This pulley takes a belt's drive into the hollow reducer of a robot's wrist. A second shaft, for the next joint, runs through its middle at another speed and needs support there.

Distances are from the end face of the reducer's input shaft, in mm.

- Input shaft: 42 outside, 20 bore, four M3 threads on a 34 circle.
- Belt: HTD 5M, 9 wide, its middle at 6.75. The ratio needs 32 teeth. The centres are 360 apart, so the belt must be guided on both sides.
- The belt is closed and goes on after the pulley is fitted. A separate 1 mm disc, 55 across, then guides its outer side, held by the pulley's own screws.
- Inner shaft: 15 across, in a 6802 bearing (24 outside, 5 wide).
- The next pulley's hub, 17 across, starts at 14, and its flange, 49 across, at 16.5.
- Up to 5,200 rpm; belt pull about 120 N at peak.
- 400 a year.

Low inertia matters at 5,200 rpm and the belt pull is small, so the pulley is aluminium: turned, then grooved and drilled on the mill.

It is 12 mm long. With the 1 mm disc that makes 13, which clears the next hub at 14. The M3 screws have button heads 1.65 mm high, which reach 14.65: they pass outside that hub and stay 1.85 mm short of its flange. An inner flange, 55 mm across and 1.5 mm thick, is turned in one piece with it. The outer side stays open at the 49.8 mm tooth tips, so the belt slides on before the disc closes it. The 32 grooves leave 10.5 mm for the 9 mm belt.

A spigot 19.96 mm across and 2 mm long centres the pulley in the shaft's 20 mm bore. The 6802 bearing sits in the outer end, in a 23.99 mm seat with a light press. Behind a 1 mm relief the bore is 17 mm, so the inner shaft turns 1 mm clear.

Four 3.4 mm holes pass between the bearing seat and the grooves, with over 3 mm of metal on each side.

The model, in CadQuery:

```python
"""J5 pulley."""

import math
import cadquery as cq

N7 = 0.01
CLEAR = {3: 3.4, 4: 4.5, 5: 5.5, 6: 6.6, 8: 9, 10: 11, 12: 13.5}  # ISO 273 medium
BEARINGS = {"6802": (15, 17.9, 24, 5), "6902": (15, 19.2, 28, 7)}  # bore, inner ring, outside, width
J5_UNIT_BORE = 20
J5_PULLEY_BOLTS, J5_PULLEY_BOLT_CIRCLE = 4, 34
BELT_PITCH = 5
BELT_LINE = 0.57
J5_DRIVEN_TEETH = 32
GROOVE_D, GROOVE_DEPTH = 3.3, 2.1
PULLEY_FLANGE = 2.8
J5_PULLEY_WIDTH = 12
J5_INNER_FLANGE = 1.5


def tip_d(teeth):
    """The outside of a toothed pulley."""
    return round(teeth * BELT_PITCH / math.pi - 2 * BELT_LINE, 2)


def shaft(*steps, lead=0.5):
    """An outside of (diameter, from, to) steps, chamfered at both ends."""
    points = [p for d, a, b in steps for p in ((d, a), (d, b))]
    (d0, z0), (d1, z1) = points[0], points[-1]
    return [(d0 - 2 * lead, z0), (d0, z0 + lead), *points[1:-1], (d1, z1 - lead), (d1 - 2 * lead, z1)]


def bored(*steps, lead=0.5):
    """An inside of (diameter, from, to) steps, chamfered at both mouths."""
    points = [p for d, a, b in steps for p in ((d, a), (d, b))]
    (d0, z0), (d1, z1) = points[0], points[-1]
    return [(d0 + 2 * lead, z0), (d0, z0 + lead), *points[1:-1], (d1, z1 - lead), (d1 + 2 * lead, z1)]


J5_FLANGE_D = round(tip_d(J5_DRIVEN_TEETH) + 2 * PULLEY_FLANGE)

outside = shaft(
    (J5_UNIT_BORE - 0.04, -2, 0),
    (J5_FLANGE_D, 0, J5_INNER_FLANGE),
    (tip_d(J5_DRIVEN_TEETH), J5_INNER_FLANGE, J5_PULLEY_WIDTH),
    lead=0.3,
)
inside = bored(
    (17, -2, J5_PULLEY_WIDTH - 6),
    (21, J5_PULLEY_WIDTH - 6, J5_PULLEY_WIDTH - 5),
    (BEARINGS["6802"][2] - N7, J5_PULLEY_WIDTH - 5, J5_PULLEY_WIDTH),
    lead=0.3,
)
top = cq.Workplane("XY", origin=(0, 0, J5_PULLEY_WIDTH))
groove_centre = tip_d(J5_DRIVEN_TEETH) / 2 - GROOVE_DEPTH + GROOVE_D / 2

result = (
    cq.Workplane("XZ")
    .polyline([(d / 2, z) for d, z in outside + inside[::-1]])
    .close()
    .revolve(360, (0, 0, 0), (0, 1, 0))
    # bolt holes
    .copyWorkplane(top)
    .polarArray(J5_PULLEY_BOLT_CIRCLE / 2, 45, 360, J5_PULLEY_BOLTS)
    .hole(CLEAR[3])
    # belt grooves, open to the outside
    .copyWorkplane(top)
    .polarArray(groove_centre + 2, 0, 360, J5_DRIVEN_TEETH)
    .slot2D(4 + GROOVE_D, GROOVE_D)
    .cutBlind(-(J5_PULLEY_WIDTH - J5_INNER_FLANGE))
)
```
